Each transceiver module needs a printed identity on its roof, which slides under the top of a host's cage.
- Seat: a flat, nickel-plated land in a recess. Measured from the recess's front point, before corners are rounded, the land runs from 0.9 to 31.5 mm, is 9.8 wide and has its shoulders at 6.7. The recess is 11.0 wide and ends at 32.1, with its shoulders also at 6.7.
- The land lies 0.15 mm below the surrounding roof; nothing may stand above that roof.
- Case temperature 0 to 70 °C, with handling by fingers.
- Applied last, by hand or machine, 300,000 times a year.

Self-adhesive polyester film, 0.1 mm thick, leaves the face 0.05 mm below the roof, so the cage cannot scrape it. It is cut on a steel-rule die, which suits a plain outline with rounded corners.

The outline follows the recess: a point in front, then parallel sides 8.5 mm apart, so it can only be laid one way round. It ends 0.1 mm short of the land's rear edge. All five corners have a 1.0 mm radius, which gives a fingernail less to lift.

The label's shoulders are level with the land's, which puts the label's sloping edges about 0.4 mm inside the land's. With the shoulders 1.2 mm further forward, even their rounded corners would overhang the land's sloping edges by about 0.2 mm and not be stuck there, so a fingernail could peel the label from them.

The model, in CadQuery:

```python
"""Label. The recess's front point is at x = 14.1, and z runs up from the land."""

import cadquery as cq

LABEL_W, LABEL_TIP, LABEL_SHOULDER, LABEL_END, LABEL_R, LABEL_T = 8.5, 15.6, 20.8, 45.5, 1.0, 0.1


def pointed(z, tip, shoulder, end, width):
    """The label's outline, before its corners are rounded."""
    return (
        cq.Workplane("XY", origin=(0, 0, z))
        .moveTo(tip, 0)
        .lineTo(shoulder, -width / 2)
        .lineTo(end, -width / 2)
        .lineTo(end, width / 2)
        .lineTo(shoulder, width / 2)
        .close()
    )


label = pointed(0, LABEL_TIP, LABEL_SHOULDER, LABEL_END, LABEL_W).extrude(LABEL_T).edges("|Z").fillet(LABEL_R)

result = label
```
